Rain must stay out of a rover's body where its flat deck, 824 mm wide, screws down. x runs from the centreline, y from the front wall. The deck rests on 1 mm washers, 12 mm across, at x ±401 every 152.5 mm from y 30 to 1,555, at x ±90 and ±245 on y 30, and at four winch screws, 80 × 60 mm about (24, 42). Below lie two rails from x 392 outward, to y 1,590; a front beam to y 92; side-bay walls with their edge at x 348, from y 288 to 752; and a rear wall with a ledge, y 1,127 to 1,155, with 1 mm nut heads at x ±90 and ±245 on y 1,143. Camera screw heads hang down at x ±362, y 618 and 742, and a cable drops at (222, 50). Two a year.

With the gap fixed at 1 mm by the washers, the seal only has to be a little thicker. Self-adhesive closed-cell foam of 1.5 mm is squeezed by a third, and no one can crush it by overtightening.

It is one piece, laser cut, so there are no joints to leak. The outline matches the deck's 824 mm and runs 1,590 mm back. The window inside follows the front beam, the rails and the rear wall, and steps in to x ±341 at the bays, so that it covers the bay walls' edges. Behind the ledge the middle is open, as nothing there needs sealing.

Washers and nut heads stand in 12.5 mm holes, and the camera screws in 10.5 mm ones, so the foam never lifts the deck. The price is a narrow land: beside the rail screws, except along the bays and at the front beam, only 2.8 mm of foam is left on the inner side, so it must be laid with care.

CAD program (build123d, mm):

```python
"""Deck gasket."""

import math
from build123d import *

SKIN = 2.28
SHEET = 3.04
TUBE = 25.4
HALF_WIDTH = 445
TUB_LENGTH = 1130
GASKET = 1.5
DECK_WASHER = 12
DECK_HALF = 412
INNER_HALF = HALF_WIDTH - SKIN
REAR_INNER = TUB_LENGTH - SHEET
RAIL_WIDTH, RAIL_END, TAIL_Y = 50.8, 1590, (1520, TUB_LENGTH + TUBE / 2)
RAIL_INNER = INNER_HALF - RAIL_WIDTH
FRONT_BEAM = 88.9
DECK_SCREW_X = 401
DECK_SCREW_Y = [30 + 152.5 * k for k in range(11)]
CROSS_SCREW_X = (90, 245)
BAY_Y = (290, 750)
BAY_X = 348
WINCH_X = 24
WINCH_Y = 42
WINCH_LEAD_AT = (222, 50)
SIDE_CAMERA = (350, 680)
REAR_CAMERA_Y = 1590
CUT = Mode.SUBTRACT


def polar(radius, angle, centre=(0, 0)):
    return centre[0] + radius * math.cos(math.radians(angle)), centre[1] + radius * math.sin(math.radians(angle))


def corners(width, height, centre=(0, 0)):
    return [(centre[0] + a * width / 2, centre[1] + b * height / 2) for a, b in ((-1, -1), (1, -1), (1, 1), (-1, 1))]


def both(points):
    """The points and their mirror images across x = 0."""
    return [(side * p[0], *p[1:]) for side in (-1, 1) for p in points]


def turned(points, angle, centre=(0, 0)):
    return [polar(math.hypot(x, y), angle + math.degrees(math.atan2(y, x)), centre) for x, y in points]


DECK_SCREWS = both([(DECK_SCREW_X, y) for y in DECK_SCREW_Y] + [(x, DECK_SCREW_Y[0]) for x in CROSS_SCREW_X])
TAIL_SCREWS = both([(x, y) for x in CROSS_SCREW_X for y in TAIL_Y])
CAMERA_SPOTS = [((-SIDE_CAMERA[0], SIDE_CAMERA[1]), -90), (SIDE_CAMERA, 90), ((0, REAR_CAMERA_Y), 180)]
CAMERA_SCREWS = both([(62, -12)])
WINCH_SCREWS = corners(80, 60, (WINCH_X, WINCH_Y))


def outline(points, plane=Plane.XY):
    """A polygon; a third number on a point rounds that corner."""
    with BuildSketch(plane) as sketch:
        Polygon(*[p[:2] for p in points], align=None)
        for x, y, radius in (p for p in points if len(p) == 3):
            fillet(sketch.vertices().sort_by_distance((x, y, 0))[0], radius)
    return sketch.sketch


def prism(points, z0, z1, plane=Plane.XY, mode=Mode.ADD):
    extrude(outline(points, plane.offset(z0)), z1 - z0, dir=plane.z_dir, mode=mode)


def block(width, height, z0, z1, centre=(0, 0), radius=0, plane=Plane.XY, mode=Mode.ADD):
    prism([(*p, radius) if radius else p for p in corners(width, height, centre)], z0, z1, plane, mode)


def bosses(points, d, z0, z1, plane=Plane.XY, mode=Mode.ADD):
    with Locations(*[plane.location * Pos(x, y, (z0 + z1) / 2) for x, y in points]):
        Cylinder(d / 2, abs(z1 - z0), mode=mode)


def holes(points, d, z0, z1, plane=Plane.XY):
    bosses(points, d, z0, z1, plane, CUT)


front, rear, bay = SHEET + FRONT_BEAM, REAR_INNER - 2, (BAY_Y[0] - 10, BAY_Y[1] + 10)
half = [(RAIL_INNER, front), (RAIL_INNER, bay[0]), (BAY_X - 7, bay[0]), (BAY_X - 7, bay[1]), (RAIL_INNER, bay[1]), (RAIL_INNER, rear)]
with BuildPart() as part:
    block(2 * DECK_HALF, RAIL_END, 0, GASKET, (0, RAIL_END / 2), 4)
    prism(half + [(-x, y) for x, y in half[::-1]], 0, GASKET, mode=CUT)
    block(2 * RAIL_INNER, 2 * (RAIL_END - TUB_LENGTH - TUBE), 0, GASKET, (0, RAIL_END), mode=CUT)
    holes(DECK_SCREWS + TAIL_SCREWS + WINCH_SCREWS + [WINCH_LEAD_AT], DECK_WASHER + 0.5, 0, GASKET)
    holes([p for spot, angle in CAMERA_SPOTS for p in turned(CAMERA_SCREWS, angle, spot)], 10.5, 0, GASKET)

result = part.part
```
